- Fixed panel above a cabinet's service door. Three fans behind it draw 0.15 m³/s of room air through it.
- Datum: the opening's middle and the floor; depths from the panel's outer face.
- Opening: 998 mm wide. The door below ends at 1460 mm; the roof's underside is at 2001.5 mm.
- Frame: its face is 53 mm deep. A rail's top, at 2000 mm, can carry the panel's weight. A sill has M5 threads at ±419 mm, 1488 mm up.
- Corner covers: lips 1.5 mm thick on the frame's face reach 26 mm into the opening at each side. They end at 2000 mm, so a tongue on the rail can pass over them.
- Door hinge: at the right end, seen from outside, a leaf 16 mm wide stands on the lip, 486 mm from the middle. Its foot, 1461 to 1465 mm up, runs forward over the door to 1 mm behind the outer face. Above the foot it rises to 1496 mm and lies 47.5 to 51.5 mm deep.
- Fans: axes at 0 and ±300 mm, 1720 mm up, inlets 130 mm across. The wheels turn 14.5 mm behind the outer face, so no finger may reach through.
- A seal round the three inlets, 924 x 378 mm, presses on the panel's back.
- It must come off from outside with a hand tool.
- 60 a year.

Everything that holds this panel lies 53 mm behind its face, so it is a deep pan: 1.5 mm DC01, laser cut, folded and powder coated, 992 mm wide and 535.5 mm high. That leaves 3 mm at each side and 6 mm above the door.

The top fold runs on as a tongue that reaches 20 mm over the rail and carries the weight. The bottom fold turns up into a lip against the sill, 942 mm wide to fit between the corner covers' lips. Two M5 screws hold it there. They pass through 11 mm holes in the face, wide enough for their 9.5 mm heads, so the panel comes off from outside.

Each fan has 19 rows of slots before it, 200 mm long and 6 mm high. The steel bars between the rows are only 4 mm wide and 1.5 mm thick. If each row were one slot, a fingertip that presses 25 N to each side would bend each bar by 25 x 200³ / (192 x 210,000 x 8) = 0.6 mm, and the slot would open to 7.2 mm. Over 6 mm, ISO 13857 asks for 20 mm to the wheel; here there are 14.5 mm. So three bridges 8 mm wide part each row into four slots of 44 mm. Over that length the same push bends a bar by 25 x 44³ / (192 x 210,000 x 8) = 0.007 mm. The slots stay at 6 mm, for which 10 mm to the wheel is enough.

The 228 slots open 0.059 m², so the air enters at 0.15 / 0.059 = 2.5 m/s. All lie inside the seal's outline, so the fans draw only room air.

The part in CadQuery (millimetres):

```python
"""Left panel. x = 0 is the opening's middle and y = 0 the outer face; z = 0 is the panel's lower edge, 1466 mm above the floor."""

import cadquery as cq

FRAME_REAR = 855
FRAME_TOP = 2000
SHEET = 1.5
SKIN = 53
LIP = 26
SKIN_TOP = FRAME_TOP + SHEET
CORNER_GAP, BEND_RELIEF = 0.25, 1  # at the corners of a folded box
PORT_BAY, REAR_LEG = 238, 95  # measured rearward from the robot's axis, not in x, the opening runs from -PORT_BAY to FRAME_REAR - REAR_LEG
LEFT_BAY = (FRAME_REAR - REAR_LEG + PORT_BAY) / 2
DOOR_TOP = 1460
DOOR_GAP = 3
DOOR_DEPTH = 47
PANEL_Z = DOOR_TOP + 6
PANEL_SCREW_X, PANEL_SCREW_Z, TONGUE, TONGUE_INSET = 80, 1488, 20, 20
FILTER_Z = 1720
FAN_PITCH = 300
CLEARANCE = {2: 2.4, 3: 3.4, 4: 4.5, 5: 5.5, 6: 6.6, 8: 9}


def about(width, middle=0):
    return middle - width / 2, middle + width / 2


def narrowed(span, margin):
    return span[0] + margin, span[1] - margin


def pad(x, y, z):
    """A block between the given limits."""
    return cq.Workplane(origin=(x[0], y[0], z[0])).box(x[1] - x[0], y[1] - y[0], z[1] - z[0], centered=False)


bay = LEFT_BAY

half, bend, height = bay - DOOR_GAP, 2 * SHEET, SKIN_TOP - PANEL_Z
rim = SKIN - SHEET
past_bend = bend + BEND_RELIEF
seam = SHEET + CORNER_GAP
screws = [(x, PANEL_SCREW_Z - PANEL_Z) for x in about(2 * (bay - PANEL_SCREW_X))]

# The front with its two sides. The bends end short of the corners; past a relief, the walls run on to a seam.
panel = (
    cq.Workplane("XY", origin=(0, 0, bend))
    .moveTo(-half, rim)
    .lineTo(-half, bend)
    .tangentArcPoint((-half + bend, 0), relative=False)
    .lineTo(half - bend, 0)
    .tangentArcPoint((half, bend), relative=False)
    .lineTo(half, rim)
    .lineTo(half - SHEET, rim)
    .lineTo(half - SHEET, bend)
    .tangentArcPoint((half - bend, SHEET), relative=False)
    .lineTo(-half + bend, SHEET)
    .tangentArcPoint((-half + SHEET, bend), relative=False)
    .lineTo(-half + SHEET, rim)
    .close()
    .extrude(height - 2 * bend)
)
for x in [(-half, -half + SHEET), (half - SHEET, half)]:
    panel = panel.union(pad(x, (past_bend, rim), narrowed((0, height), seam)))

# The front with its top and bottom
top_and_bottom = (
    cq.Workplane("YZ")
    .moveTo(rim, height)
    .lineTo(bend, height)
    .tangentArcPoint((0, height - bend), relative=False)
    .lineTo(0, bend)
    .tangentArcPoint((bend, 0), relative=False)
    .lineTo(DOOR_DEPTH, 0)
    .lineTo(DOOR_DEPTH, SHEET)
    .lineTo(bend, SHEET)
    .tangentArcPoint((SHEET, bend), relative=False)
    .lineTo(SHEET, height - bend)
    .tangentArcPoint((bend, height - SHEET), relative=False)
    .lineTo(rim, height - SHEET)
    .close()
    .extrude(half - bend, both=True)
)
panel = panel.union(top_and_bottom)
wall = narrowed(about(2 * half), seam)
panel = panel.union(pad(wall, (past_bend, rim), (height - SHEET, height)))
panel = panel.union(pad(wall, (past_bend, DOOR_DEPTH), (0, SHEET)))

# Screw lip and tongue
lip = (
    cq.Workplane("YZ")
    .moveTo(DOOR_DEPTH, 0)
    .lineTo(SKIN - bend, 0)
    .tangentArcPoint((SKIN, bend), relative=False)
    .lineTo(SKIN, 34)
    .lineTo(rim, 34)
    .lineTo(rim, bend)
    .tangentArcPoint((SKIN - bend, SHEET), relative=False)
    .lineTo(DOOR_DEPTH, SHEET)
    .close()
    .extrude(bay - LIP - 2, both=True)
)
panel = panel.union(lip)
panel = panel.union(pad(about(2 * (bay - TONGUE_INSET)), (rim, SKIN + TONGUE), (height - SHEET, height)))

# Screw holes, with access from the front
panel = panel.cut(cq.Workplane("XZ", origin=(0, SKIN, 0)).pushPoints(screws).circle(CLEARANCE[5] / 2).extrude(SHEET))
panel = panel.cut(cq.Workplane("XZ").pushPoints(screws).circle(11 / 2).extrude(-SHEET))

# Air inlets. Bridges 8 wide part each row into four short slots, so that a finger can't spread the bars
for x in (-78, -26, 26, 78):
    inlets = (
        cq.Workplane("XZ", origin=(x, 0, FILTER_Z - PANEL_Z))
        .rarray(FAN_PITCH, 10, int(2 * bay // FAN_PITCH), 19)
        .rect(44, 6)
        .extrude(-SHEET)
        .edges("|Y")
        .fillet(2)
    )
    panel = panel.cut(inlets)

result = panel
```
